This is the fixed half of a small outrunner motor that is also the bearing of a camera gimbal's joint. Heights are from its mounting face. An arm bolts to that face with two M2.5 screws 19 mm apart, which reach up to 5.6 mm in, and centres itself with a ring 13.9 mm across, 8 mm inside and 1.5 mm high. Two 4 × 9 × 4 mm bearings sit at 2.5 to 6.5 and 16.5 to 20.5 mm; below the lower one a 0.5 mm washer and a 7 mm clip turn with the shaft, and reach down to 1.4 mm. The stator core, with a 12 mm bore and a flat 5.5 mm from the axis, rests at 9.5 mm on a land up to 16 mm across. Its coils hang down to 7.5 mm, and their flat lead, 4.5 × 1.9 mm in its sleeve, must get out. The rotor, 45 mm across, starts at 9 mm. A hard landing tilts the joint with 1.6 N m. We need 1,500 a year, for dry outdoor use.

The bearings must be in line, so I turn the tube and both their seats in one chucking, from 6061-T6 bar. The tilting moment over 14 mm between bearing centres puts about 115 N on each seat, plus the weight on one of them. The seats are 0.012 mm under 9 mm for a press fit, and a 7.8 mm bore between them leaves a shoulder for each outer ring.

The tube is 11.96 mm outside, a bond line under the core's bore, with a matching flat that stops the core turning. A 16 mm hub carries the core at 9.5 mm.

In the face, a recess 14 mm across and 2.5 mm deep takes both the arm's ring and the clip. The floor is 4 mm thick, enough thread for M2.5, and leaves 3.5 mm under the coils. Four windows between 7 mm spokes save mass and let the lead out. A second pair of threads lies 25 mm apart.

The part in build123d (millimetres):

```python
"""Motor base."""

import math
from build123d import *

M2_5 = 2.5
LEAD_IN = 0.3                            # chamfer on seats and spigots
GLUE_GAP = 0.04                          # bond line, on the diameter
BASE_FACE_D, BASE_D, BASE_CONE_H, BASE_H = 27, 40.5, 5.3, 6
BASE_FLOOR, BASE_DISH_D, BASE_DISH_ANGLE = 4, 30, 30
BASE_SPOKE, BASE_WINDOW_IN_D, BASE_WINDOW_OUT_D, BASE_WINDOW_R = 7, 19, 37.5, 2.2
BASE_HOLES = (19, 25)                    # two pairs of M2.5, crosswise
HUB_D = 16                               # seat of the stator
TUBE_D, TUBE_TOP, TUBE_FLAT = 12, 20.5, 5.5  # bearing tube, with a flat that clocks the stator
TUBE_BORE = 7.8                          # shoulder between the bearings
CLIP_ROOM_D, CLIP_ROOM = 14, 2.5         # recess for washer, E-clip and the arm's pilot
BEARING_D = 9
BEARING_W = 4
BEARING_PRESS = 0.012                    # seat 9 N7
STATOR_Z = 9.5


def flat(corners, radius=0, rounded=None):
    """A face through these corners; those in `rounded`, or all, get the radius."""
    with BuildSketch(mode=Mode.PRIVATE) as face:
        area = sum(a[0] * b[1] - a[1] * b[0] for a, b in zip(corners, corners[1:] + corners[:1]))
        Polygon(*(corners if area > 0 else corners[::-1]), align=None)
        if radius:
            fillet([v for v in face.vertices() if rounded is None or any(math.dist((v.X, v.Y), c) < 0.01 for c in rounded)], radius)
    return face.sketch


def crosswise(pairs):
    """One pair of holes along X, the other along Y."""
    return [(pairs[0] / 2, 0), (-pairs[0] / 2, 0), (0, pairs[1] / 2), (0, -pairs[1] / 2)]


def turned(profile):
    """The section (radius, height) of a piece that is revolved about Z."""
    return Plane.XZ * flat(profile)


def base_window():
    with BuildSketch(mode=Mode.PRIVATE) as window:
        Circle(BASE_WINDOW_OUT_D / 2)
        Circle(BASE_WINDOW_IN_D / 2, mode=Mode.SUBTRACT)
        with Locations((BASE_SPOKE / 2, BASE_SPOKE / 2)):
            Rectangle(BASE_D, BASE_D, align=Align.MIN, mode=Mode.INTERSECT)
        fillet(window.vertices(), BASE_WINDOW_R)
    return window.sketch


tube_r, seat_r = (TUBE_D - GLUE_GAP) / 2, (BEARING_D - BEARING_PRESS) / 2
dish_rim = BASE_DISH_D / 2 + (BASE_H - BASE_FLOOR) / math.tan(math.radians(BASE_DISH_ANGLE))
with BuildPart() as base:
    revolve(turned([
        (CLIP_ROOM_D / 2 + LEAD_IN, 0), (BASE_FACE_D / 2, 0), (BASE_D / 2, BASE_CONE_H), (BASE_D / 2, BASE_H),
        (dish_rim, BASE_H), (BASE_DISH_D / 2, BASE_FLOOR), (HUB_D / 2, BASE_FLOOR), (HUB_D / 2, STATOR_Z),
        (tube_r, STATOR_Z), (tube_r, TUBE_TOP - LEAD_IN), (tube_r - LEAD_IN, TUBE_TOP),
        (seat_r + LEAD_IN, TUBE_TOP), (seat_r, TUBE_TOP - LEAD_IN), (seat_r, TUBE_TOP - BEARING_W),
        (TUBE_BORE / 2, TUBE_TOP - BEARING_W), (TUBE_BORE / 2, CLIP_ROOM + BEARING_W), (seat_r, CLIP_ROOM + BEARING_W),
        (seat_r, CLIP_ROOM + LEAD_IN), (seat_r + LEAD_IN, CLIP_ROOM), (CLIP_ROOM_D / 2, CLIP_ROOM), (CLIP_ROOM_D / 2, LEAD_IN)]), Axis.Z)
    with Locations((TUBE_FLAT - GLUE_GAP / 2, 0, STATOR_Z)):
        Box(TUBE_D, TUBE_D, TUBE_TOP, align=(Align.MIN, Align.CENTER, Align.MIN), mode=Mode.SUBTRACT)
    with BuildSketch():
        with PolarLocations(0, 4):
            add(base_window())
        with Locations(*crosswise(BASE_HOLES)):
            Circle(M2_5 / 2)
    extrude(amount=BASE_H, mode=Mode.SUBTRACT)

result = base.part
```
